- The half of a soft leg sleeve that faces the other legs, for a walking plush toy's two left legs.
- Datum: leg axis and floor, paw down.
- Sewn to an outer half along the front and rear of the leg.
- Bottom: sewn to the thin flange of a hard sole, an oval 33 mm wide and 41 mm long, centred 5 mm ahead of the axis, top at 4 mm.
- Top: sewn to a knit band 39 mm across, which tucks in and out as the leg moves.
- On this side a hard bracket begins 48 mm up, inside the sleeve's outline. Each step lifts the front leg 6 mm past it.
- Inside: a foam ring 34 mm across, up to 41 mm, and wadding in the paw ahead of it, up to 25 mm.
- It should look like a puppy's leg with a plump paw and feel soft.
- 100,000 a year.

The sleeve has to look plump and still move freely through the body's leg hole. It is cream plush, 1.5 mm thick with its pile, stretched over a pad and trimmed. The pad gives the paw its curve without darts, so only the front and rear seams remain.

The shank is 38 mm across near the top. That leaves about 35 mm inside for the 34 mm foam and fits within the 39 mm band. Lower down the two halves together swell to a paw about 42 mm wide and 50 mm long, most of it ahead of the leg.

At 4 mm the shape draws in close to the sole's oval, so the cuff meets the flange with little gathering.

The top edge is cut at 46 mm. With the leg upright and the paw down, the cloth ends 2 mm below the bracket. But each step lifts the front leg 6 mm: the edge then reaches 52 mm, 4 mm above the bracket's lower end, and has to pass round it with almost no gap. Whether it brushes the bracket as the leg swings has to be tested.

CAD program (FreeCAD, mm):

```python
"""Inner leg skin left."""

import FreeCAD as App
import Part
from FreeCAD import Vector

FUR = 1.5
LEG = ((0, 42, 19, 19, 70, 2, 2),  # shank
       (-7, 13, 21, 25, 12, 2.8, 2.4))  # paw
LEG_MIDDLE, LEG_SIZE = Vector(0, -2, 20), (20, 24, 32)
CUFF_Z, LEG_SKIN_TOP = 4, 46


def fullness(x, y, z):
    """Under 1 inside the form, over 1 outside."""
    total = 0
    for cy, cz, wide, long, high, n, m in LEG:
        v, w = y - cy, z - cz
        total += ((abs(v / long) ** n + abs(w / high) ** n) ** (m / n) + abs(x / wide) ** m + 1e-9) ** (-10 / m)
    return total ** -0.1


def on_fur(way):
    """The point of the fur that lies that way from the form's middle, and the normal there."""
    way = Vector(*way).normalize()
    low, high = 0, 160
    for _ in range(18):
        reach = (low + high) / 2
        point = LEG_MIDDLE + way * reach
        low, high = (reach, high) if fullness(*point) < 1 else (low, reach)

    def slope(step):
        return fullness(*(point + step)) - fullness(*(point - step))

    normal = Vector(slope(Vector(0.3, 0, 0)), slope(Vector(0, 0.3, 0)), slope(Vector(0, 0, 0.3)))
    return point, normal.normalize()


def sections():
    """Rows of points over the form's left half, which run a little past its seam."""
    (wide, long, high), count = LEG_SIZE, 29
    steps = [1.15 * (2 * i / (count - 1) - 1) for i in range(count)]
    return [[on_fur(((1 - u * u - v * v) * wide, 2 * u * long, 2 * v * high)) for v in steps] for u in steps]


def surface(rows, inset):
    """The form's surface, lofted that far under the fur."""
    wires = []
    for row in rows:
        curve = Part.BSplineCurve()
        curve.interpolate(Points=[p - n * inset for p, n in row],
                          Parameters=[float(i) for i in range(len(row))])
        wires.append(Part.Wire([curve.toShape()]))
    return Part.makeLoft(wires, False, False, False, 8).Faces[0]


rows = sections()
block = Part.makeBox(40, 100, LEG_SKIN_TOP - CUFF_Z, Vector(0, -50, CUFF_Z))

# the two surfaces split the block into core, skin and surroundings; the skin is the smallest
pieces, _ = block.generalFuse([surface(rows, 0), surface(rows, FUR)])
piece = min(pieces.Solids, key=lambda s: s.Volume)

result = piece.mirror(Vector(0, 0, 0), Vector(1, 0, 0))
Part.show(result)
```
